- Turns with a robot's right knee drive and pushes the link that bends the knee.
- Heights from the drive's flange face, on its axis; the arm points along x.
- Flange: 95 mm across, pilot 40 × 2 mm with a 20 mm lip in its middle up to height 3.5, 4 mm dowel at x = −41, eight M5 threads on an 82 circle from 22.5°, which start 9 mm below the face.
- Link: 14 mm thick, centred at height 28, eye radius 13, on a 12 mm pin at x = 58.
- A 7 mm cheek beyond the link holds the pin's far end. It needs a seat at height 35.2.
- A needle bearing from 51 to 61 mm supports the crank's own 12 mm pin on the axis.
- At full fold the calf, radius 68, stands 104 mm from the axis, about 65° anticlockwise from the arm, seen from the link.
- Peak: 320 N m, with up to 6.8 kN in the link.
- Quantity: two a year.

The link is best held on both sides, so the crank is one half of a fork and leaves the outer cheek separate; the link can then slide on over its pin, which is already pressed in.

It is milled from 7075. The base is a disc 8 mm thick on the 95 mm flange. A block rises to 20.8 mm under the link's eye and on to 35.2 mm beside it, which leaves 14.4 mm for the 14 mm link. Two M6 threads take the cheek.

The calf would strike the disc at full fold, so a bite of 71 mm radius is taken out of it. That costs one M5 screw. The other seven each hold 320 / (7 × 0.041) = 1.1 kN of the torque. The link pushes midway between the flange and the far bearing, so about half of its 6.8 kN crosses the flange too, and adds 3.4 / 7 = 0.5 kN. The worst screw's 1.6 kN needs about 10.7 kN of clamping at a friction of 0.15, so the screws must be of class 12.9, which gives about 12 kN in M5 when fully tightened.

Both 12 mm pins are pressed in. Their seats and the pilot are bored in one set-up, because the axis pin must run true with the drive to suit its far bearing.

The model, in build123d:

```python
"""Right knee crank."""

import math
from functools import cache
from build123d import *

KNEE_CRANK = 58
KNEE_FACE = 28  # from the drive's flange to the middle of the link
LEAD_IN = 0.4
DOWEL_TIGHT, DOWEL_FREE = -0.02, 0.02
PITCH = {3: 0.5, 4: 0.7, 5: 0.8, 6: 1, 8: 1.25}
CLEAR = {3: 3.4, 4: 4.5, 5: 5.5, 6: 6.6, 8: 9}
COUNTERBORE = {3: 6.5, 4: 8.25, 5: 9.5, 6: 11, 8: 14}


def polar(radius, angle, centre=(0, 0)):
    return (centre[0] + radius * math.cos(math.radians(angle)), centre[1] + radius * math.sin(math.radians(angle)))


def circle_of(d, count, start=0, centre=(0, 0)):
    return [polar(d / 2, start + k * 360 / count, centre) for k in range(count)]


OUTPUT_BOLTS, OUTPUT_DOWEL, DOWEL_SOCKET = circle_of(82, 8, 22.5), [(-41, 0)], 4.5
PILOT_D = 40
FLANGE_D = 95
KNEE_BOLTS = OUTPUT_BOLTS[:1] + OUTPUT_BOLTS[2:]
LINK_T, LINK_EYE_R, LINK_PIN = 14, 13, 12
FORK_HALF = LINK_T / 2 + 0.2
CHEEK_SCREWS = [(-15, -3), (20, -7)]
CHEEK_OUTLINE = [(KNEE_CRANK, 0, LINK_EYE_R), (0, -1, 12), (*CHEEK_SCREWS[0], 8), (*CHEEK_SCREWS[1], 11)]
Z_CRANK_PIN = 5.5
CALF_R = 68
CUT = Mode.SUBTRACT
DOWN = (Align.CENTER, Align.CENTER, Align.MAX)


def outline(circles, grow=0):
    """Arcs round the circles, joined by their common tangents."""
    circles = [(Vector(x, y), r + grow) for x, y, r in circles]
    pairs = list(zip(circles, circles[1:] + circles[:1]))
    normals = [math.degrees(math.atan2((b - a).Y, (b - a).X) - math.acos((ra - rb) / (b - a).length)) for (a, ra), (b, rb) in pairs]
    with BuildSketch() as sketch:
        with BuildLine():
            for k, ((a, ra), (b, rb)) in enumerate(pairs):
                sweep_angle = (normals[k] - normals[k - 1]) % 360 - 360 * (ra < 0)
                ThreePointArc(*[a + Vector(polar(ra, normals[k - 1] + sweep_angle * t)) for t in (0, 0.5, 1)])
                Line(a + Vector(polar(ra, normals[k])), b + Vector(polar(rb, normals[k])))
        make_face()
    return sketch.sketch


def slot(a, b, width):
    return outline([(*a, width / 2), (*b, width / 2)])


def pad(sketch, start, end, mode=Mode.ADD, plane=Plane.XY):
    """Extrudes a sketch between two heights above a plane."""
    extrude(plane.offset(min(start, end)) * sketch, abs(end - start), dir=plane.z_dir, mode=mode)


def above(z, plane=Plane.XY):
    """A face that looks along the plane's normal; its holes and screws go in against it."""
    return lambda points: [plane.location * Pos(x, y, z) for x, y in points]


def below(z, plane=Plane.XY):
    return lambda points: [plane.location * Pos(x, y, z) * Rot(X=180) for x, y in points]


def holes(places, d, depth, lead_in=0):
    with Locations(*places):
        Cylinder(d / 2, depth, align=DOWN, mode=CUT)
        if lead_in:
            Cone(d / 2 - 0.1, d / 2 + lead_in, lead_in + 0.1, align=DOWN, mode=CUT)


def tapped(places, m, depth, blind=True):
    holes(places, m, depth)
    if blind:
        holes(places, m - PITCH[m], depth + 2 * PITCH[m])


def counterbored(places, m, depth, sink):
    holes(places, CLEAR[m], depth)
    holes(places, COUNTERBORE[m], sink)


@cache
def make_right_knee_crank():
    """z = 0 is the actuator's flange; the bite clears the folded calf."""
    disc, near, far = 8, KNEE_FACE - FORK_HALF, KNEE_FACE + FORK_HALF
    with BuildPart() as crank:
        pad(outline([(0, 0, FLANGE_D / 2), (KNEE_CRANK, 0, LINK_EYE_R)]), 0, disc)
        pad(slot(polar(104, 66), polar(104, 72), 2 * CALF_R + 6), 0, disc, CUT)
        pad(outline(CHEEK_OUTLINE), disc, near)
        pad(outline(CHEEK_OUTLINE[1:]), near, far)
        holes(below(0)([(0, 0)]), PILOT_D, Z_CRANK_PIN, LEAD_IN)
        holes(below(0)(OUTPUT_DOWEL), 4 + DOWEL_FREE, DOWEL_SOCKET)
        counterbored(above(far)(KNEE_BOLTS), 5, far, far - 6)
        holes(above(near)([(KNEE_CRANK, 0)]), LINK_PIN + DOWEL_TIGHT, near, LEAD_IN)
        holes(above(far)([(0, 0)]), LINK_PIN + DOWEL_TIGHT, far, LEAD_IN)
        tapped(above(far)(CHEEK_SCREWS), 6, 12)
    return crank.part


result = make_right_knee_crank()
```
